- Strikes a rubber-like stop buffer when the lift carriage of a palletizing robot runs past its lowest position.
- It sits under the carriage, whose lower edge is 32 mm thick: a 19 mm rear plate and a 13 mm front plate, flush below.
- Datum: the rear plate's back face. The buffer is 70 mm in diameter, and its centre lies 43 mm in front of the datum.
- The rear plate has two M8 threads in its lower edge, 9.5 mm from the datum and 38 mm to either side of the buffer's centre.
- Worst load: weight and full drive force together, 3.8 kN upward on each pad.
- Two per robot, 40 a year, in a dry, dusty hall.

The buffer is wider than the edge that lands on it: it reaches 78 mm from the back face, and the two plates end at 32 mm. Without a pad they would cut into the buffer instead of pressing it flat.

A plain steel plate covers it: 82 mm deep, 96 mm wide and 10 mm thick. That is 4 mm beyond the buffer in front and 13 mm on each side. Even with the whole 3.8 kN at the buffer's outer edge, 46 mm past the plates, the stress is 3800 x 46 / (96 x 10² / 6) = 109 MPa, below the 235 MPa yield of S235.

The buffer's centre lies 11 mm in front of the plates, so the push tips the pad about their front edge and pulls on the two M8 screws, 22.5 mm behind that edge. Each takes 3800 x 11 / 22.5 / 2 = 929 N, or 3800 x 46 / 22.5 / 2 = 3.9 kN with the whole push at the buffer's outer edge. Screws of class 8.8, with a proof load of 21 kN, hold that when tightened fully. Their 9 mm holes sit near the back edge, clear of the buffer's middle. The piece is cut by laser, drilled in a jig, tumbled and blackened. Its corners are rounded to 6 mm.

The part in CadQuery (millimetres):

```python
"""Buffer pad."""

import cadquery as cq

CLEAR = {4: 4.5, 5: 5.5, 6: 6.6, 8: 9, 10: 11, 12: 13.5}


def grid(xs, ys):
    return [(x, y) for x in xs for y in ys]


def pair(half, middle=0):
    return (middle - half, middle + half)


carriage_t = 19
buffer_pad = dict(l=82, w=96, t=10, spots=grid([-carriage_t / 2], pair(38)))  # under the carriage

p = buffer_pad
pad = (
    cq.Workplane("XY")
    .box(p["l"], p["w"], p["t"], centered=(True, True, False))
    .translate((-p["l"] / 2, 0, 0))
    .edges("|Z")
    .fillet(6)
)
pad = pad.cut(cq.Workplane("XY").pushPoints(p["spots"]).circle(CLEAR[8] / 2).extrude(p["t"]))

result = pad
```
